Three places in a toy's greased gearbox need a reduction of 3.8 to 1 or a wheel that passes the drive on, and one gear should serve them all, 300,000 a year. It turns on a fixed 2 mm steel pin at up to 790 rpm, between stops 9.9 mm apart and within a radius of 10.3 mm, among module 0.5 gears: a 10-tooth pinion at 12.15 mm centres drives it, and an equal gear may run beside it at 19 mm. Measured from its back face, its output must reach wheels lying 5.6 to 9.05 mm away and a crown wheel's face teeth at 2.45 to 3.75 mm, but must not touch that crown's opposite teeth, which begin at 13.3 mm; the blocked drive loads its output with 14 mN m.

A ratio of 3.8 from a 10-tooth pinion gives 38 teeth, and two such wheels mesh at exactly 19 mm. Wheel and pinion are one acetal moulding, so no joint has to carry the torque.

- The wheel is 1.8 mm wide and 20 mm over its teeth, which leaves 0.3 mm to the housing.
- The pinion has 10 teeth and fills the rest of the 9.5 mm length. That single length reaches the crown teeth near the wheel and the spur wheels near the far end, so one part fits all three places.
- It ends well short of the crown's opposite teeth. If it reached them it would drive both sides of the crown against each other and lock.
- The smaller toothing carries the larger force: 14 / 2.5 = 5.6 N.
- The bore is 2.1 mm, running free on the pin, with a lead-in at each end for quick assembly.

CAD program (CadQuery, mm):

```python
"""Compound gear."""

import math
import cadquery as cq

MODULE = 0.5
PINION = 10
SHIFT = 0.3
SPUR = 38
BACKLASH = 0.08
RUN_D = 2.1
PRESSURE = math.radians(20)
GEAR_W = 1.8
GEAR_L = 9.5


def tooth_angle(teeth, radius):
    """Half the angle that an involute tooth fills at a radius; pinions are shifted."""
    involute = lambda angle: math.tan(angle) - angle
    thick = MODULE * (math.pi / 2 + 2 * SHIFT * (teeth == PINION) * math.tan(PRESSURE)) - BACKLASH
    return thick / (MODULE * teeth) + involute(PRESSURE) - involute(math.acos(min(1, MODULE * teeth / 2 * math.cos(PRESSURE) / radius)))


def spur(teeth, width, z=0.0):
    pitch = MODULE * (teeth / 2 + SHIFT * (teeth == PINION))
    root, tip = pitch - 1.25 * MODULE, pitch + MODULE * (0.9 if teeth == PINION else 1)
    foot = max(root, MODULE * teeth / 2 * math.cos(PRESSURE))
    middle = (foot + tip) / 2

    def on(r, side, n):
        angle = 2 * math.pi * n / teeth + side * tooth_angle(teeth, r)
        return r * math.cos(angle), r * math.sin(angle)

    profile = cq.Workplane("XY", origin=(0, 0, z)).moveTo(*on(root, 1, -1))
    for k in range(teeth):
        profile = (
            profile.lineTo(*on(root, -1, k))
            .lineTo(*on(foot, -1, k))
            .threePointArc(on(middle, -1, k), on(tip, -1, k))
            .lineTo(*on(tip, 1, k))
            .threePointArc(on(middle, 1, k), on(foot, 1, k))
            .lineTo(*on(root, 1, k))
        )
    return profile.close().extrude(width)


def bore(d, z0, z1):
    """A bore with a lead-in at each end."""
    return (
        cq.Workplane("XZ")
        .polyline([(0, z0 - 1), (d / 2 + 0.2, z0 - 1), (d / 2 + 0.2, z0), (d / 2, z0 + 0.3), (d / 2, z1 - 0.3), (d / 2 + 0.2, z1),
            (d / 2 + 0.2, z1 + 1), (0, z1 + 1)])
        .close()
        .revolve(360, (0, 0, 0), (0, 1, 0))
    )


result = (
    spur(SPUR, GEAR_W)
    .union(spur(PINION, GEAR_L - GEAR_W, GEAR_W))
    .cut(bore(RUN_D, 0, GEAR_L))
)
```
